We need the band that forms the top, bottom and sides of a table clock. Sizes are from the clock's axis and from the band's front edge.

- Front panel: 1 mm thick, 200.6 mm square, corner radius 19.8, flush with the front edge. A key 20 mm wide at the middle of each side reaches 101.5 mm from the axis.
- Rear cover: 203 mm square, corner radius 21, bearing 62 mm back. Four M3 screws enter it from behind at 65 mm sideways and 91.5 mm up and down. Stock press-in nuts have a 4.2 mm shank.
- Handle: two foot plates on top, 30 wide and 44 deep, centred 56.5 mm each side and 31 mm back. Each is also welded from inside, through a 7.8 mm hole.
- Felt feet: 20 mm square, centred 65 mm each side.
- A 196 mm disc enters from behind.

The handle pulls up with 90 N; hung on a wall, the cover screws share 90 N. Indoor use, 2,000 a year.

The band has to join a panel, a cover and a handle without loose brackets. I cut it as one strip of 1 mm DC01 steel, fold four tabs in from the rear edge, roll the corners to 21 mm outside, and weld the ends underneath. The seam lies 40 mm from the middle, clear of the felt.

Each handle foot takes 45 N and leaves 9 mm of free sheet at each end: 22.5 N × 9 mm over a 30 mm width is about 41 MPa, which is low for 1 mm steel. The handle's legs also tilt the feet, so the full pull is to be tested.

The tabs are 18 mm wide and reach 16 mm in, with 4.2 mm holes for the press-in nuts. Their nearest corners stay about 103 mm from the axis, so the 196 mm disc passes. Reliefs 1.5 mm wide beside each tab let it fold without tearing the wall.

Notches 20.2 mm wide and 1 mm deep in the front edge take the panel's keys and set it flush. The steel is painted after welding.

CAD program (FreeCAD, mm):

```python
"""Case wall."""

import math

import FreeCAD as App
import Part
from FreeCAD import Vector

size = 203
corner_r = 21
sheet = 1
case_depth = 62
seam_x, seam_gap = 40, 0.2  # butt weld underneath, between the felt pads
inside = size - 2 * sheet
key_w, key_play = 20, 0.2  # four keys on the front panel's edge lie in notches of the wall
tab_x, tab_w, tab_l, tab_bend, tab_corner, tab_hole_in = 65, 18, 16, 1, 3, 10
relief_w, relief_l = 1.5, 3.5
clinch_hole = 4.2
tab_reach = size / 2 - tab_hole_in
handle_span = 113
leg_hole = 7.8

z_axis = Vector(0, 0, 1)


def centred_box(length, width, height, centre):
    corner = centre - Vector(length / 2, width / 2, height / 2)
    return Part.makeBox(length, width, height, corner)


def upright_edges(shape):
    edges = []
    for edge in shape.Edges:
        start, end = edge.Vertexes[0].Point, edge.Vertexes[-1].Point
        if math.hypot(end.x - start.x, end.y - start.y) < 1e-6:
            edges.append(edge)
    return edges


def rounded_block(width, radius):
    block = centred_box(width, width, case_depth, Vector(0, 0, -case_depth / 2))
    return block.makeFillet(radius, upright_edges(block))


def make_tab():
    """Its root lies in the top wall, and its outer face on z = 0."""
    bend_y, bend_z = inside / 2 - tab_bend, sheet + tab_bend
    x = -tab_w / 2

    def bend_arc(radius):
        mid = radius * math.sqrt(0.5)
        return Part.Arc(
            Vector(x, bend_y, bend_z - radius),
            Vector(x, bend_y + mid, bend_z - mid),
            Vector(x, bend_y + radius, bend_z),
        ).toShape()

    outer = Part.makePolygon([
        Vector(x, size / 2, bend_z),
        Vector(x, size / 2, relief_l),
        Vector(x, inside / 2, relief_l),
        Vector(x, inside / 2, bend_z),
    ])
    inner = Part.makePolygon([
        Vector(x, bend_y, sheet),
        Vector(x, size / 2 - tab_l, sheet),
        Vector(x, size / 2 - tab_l, 0),
        Vector(x, bend_y, 0),
    ])
    profile = Part.Wire(
        [bend_arc(tab_bend + sheet)] + outer.Edges + [bend_arc(tab_bend)] + inner.Edges
    )
    tab = Part.Face(profile).extrude(Vector(tab_w, 0, 0))
    corners = [e for e in upright_edges(tab) if e.CenterOfMass.y < tab_reach]
    tab = tab.makeFillet(tab_corner, corners)
    hole = Part.makeCylinder(clinch_hole / 2, sheet, Vector(0, tab_reach, 0))
    return tab.cut(hole)


cavity = rounded_block(inside, corner_r - sheet)
seam = centred_box(
    seam_gap, 4 * sheet, case_depth, Vector(seam_x, -size / 2, -case_depth / 2)
)
leg_holes = [
    Part.makeCylinder(
        leg_hole / 2, 3 * sheet, Vector(x, inside / 2 - sheet, -case_depth / 2), Vector(0, 1, 0)
    )
    for x in (-handle_span / 2, handle_span / 2)
]
notch = centred_box(4 * sheet, key_w + key_play, 2 * sheet, Vector(size / 2, 0, 0))
notches = [notch.rotated(Vector(), z_axis, turn) for turn in (0, 90, 180, 270)]
reliefs = [
    centred_box(tab_w + 2 * relief_w, 4 * sheet, 2 * relief_l, Vector(x, y, -case_depth))
    for x in (-tab_x, tab_x)
    for y in (-size / 2, size / 2)
]

wall = rounded_block(size, corner_r).cut(cavity)
for cutter in [seam] + leg_holes + notches + reliefs:
    wall = wall.cut(cutter)

tab = make_tab()
tabs = []
for turn in (0, 180):
    for side in (-1, 1):
        placed = tab.translated(Vector(side * tab_x, 0, -case_depth))
        tabs.append(placed.rotated(Vector(), z_axis, turn))

result = wall.multiFuse(tabs).removeSplitter()
Part.show(result)
```
